Between a robot's flat pelvis plate and the drive that pitches its torso sits this base, one a year. With the datum on the pelvis plate under the pitch axis (x left along the axis, y aft), the drive's frame is threaded M3 at (-30, 16) and (-30, -34) and the far bearing's wall at (36.5, 14) and (36.5, -6), both with undersides 20 mm below the axis; the torso's two cheeks swing round the axis with a radius of 22.5 mm, their inner faces at x = ±44, and must clear the pelvis plate by at least 4 mm. The screws for frame and wall come up through 3.4 mm holes in the pelvis plate, and on top of the plate two M3 button heads, 5.7 mm across, stand at (±43, -31). The drive reacts with up to 10 N m about the axis, all of it through its own frame.

The cheeks set the height. The drive's underside is 20 mm below the axis but the cheeks reach 22.5, so without a base they would cut into the pelvis plate. A base 8 mm high leaves 5.5 mm under them.

Only the screwed places need that height. I mill the base from 6061 plate and leave three pads: one under each end of the drive's frame and a longer one under the bearing wall. The rest is cut down to 3 mm, with a 56 x 50 mm window in the middle. The part is then turned over and faced, which makes pads and underside parallel.

At 79 mm wide it stays 4.5 mm inside each cheek. The two button heads on the pelvis plate set this width: at 80 mm the edges would come within 0.15 mm of them, and the clearance holes in plate and base let it shift by 0.4 mm, so it could foul one of them. At 79 mm the gap is 0.65 mm, of which 0.25 mm is left after the full shift. The drive's two screws are 50 mm apart, so 10 N m pulls on one with about 200 N, which is light for M3. All four holes are plain clearance holes.

The part in CadQuery (millimetres):

```python
"""Waist base."""

import cadquery as cq

WALL = 5
PLATE = 3
CLEAR = {2: 2.4, 2.5: 2.9, 3: 3.4, 4: 4.5}
IDLER_FLANGE_T = 1
GAP = 4  # from a link, and from the ring of its idler bearing, to the cheek that carries it
UNIT_NEAR = -20
UNIT_FAR = 38
POST = 8
HORN_FACE = 6
POST_X = (UNIT_NEAR + POST / 2, UNIT_FAR - POST / 2)
SIDE_HOLE = 8
FORK_HALF = 44  # half the room between two cheeks
UNIT_FACE = FORK_HALF - HORN_FACE
IDLER_WALL_T, IDLER_WALL_FAR, IDLER_WALL_HOLES, IDLER_WALL_TAP = WALL, 11, (-14, 6), WALL / 2
IDLER_WALL_FACE = FORK_HALF - GAP - IDLER_FLANGE_T - IDLER_WALL_T
UNIT_SCREWS = [(x, UNIT_FACE - SIDE_HOLE) for x in POST_X]
WALL_SCREWS = [(x, -IDLER_WALL_FACE - IDLER_WALL_TAP) for x in IDLER_WALL_HOLES]
WAIST_BASE_H = 8
WAIST_SCREWS = [(-v, -u) for u, v in UNIT_SCREWS + WALL_SCREWS]


def window(centre, width, height, radius):
    """A rounded opening, as a solid to cut."""
    return (
        cq.Workplane("XY")
        .center(*centre)
        .rect(width, height)
        .extrude(WAIST_BASE_H)
        .edges("|Z")
        .fillet(radius)
    )


def panel(x0, x1, y0, y1, z=0):
    """A rectangular block between its edges, from z up."""
    return (
        cq.Workplane("XY", origin=(0, 0, z))
        .center((x0 + x1) / 2, (y0 + y1) / 2)
        .rect(x1 - x0, y1 - y0)
        .extrude(WAIST_BASE_H)
    )


half = FORK_HALF - GAP - 0.5  # keeps the edges off the button heads on the pelvis plate
base = (
    panel(-half, half, -UNIT_FAR - 1, 1 - UNIT_NEAR)
    .edges("|Z")
    .fillet(2)
    .cut(window((3, -9), 56, 50, 5))
    # leaves a pad under each end of the gear frame, and one under the idler wall
    .cut(panel(-27, 33, -2 * half, 2 * half, PLATE))
    .cut(panel(-2 * half, 0, POST - UNIT_FAR + 2, -UNIT_NEAR - POST - 2, PLATE))
    .cut(panel(0, 2 * half, -2 * half, -IDLER_WALL_FAR, PLATE))
    .cut(cq.Workplane("XY").pushPoints(WAIST_SCREWS).circle(CLEAR[3] / 2).extrude(WAIST_BASE_H))
)

result = base
```
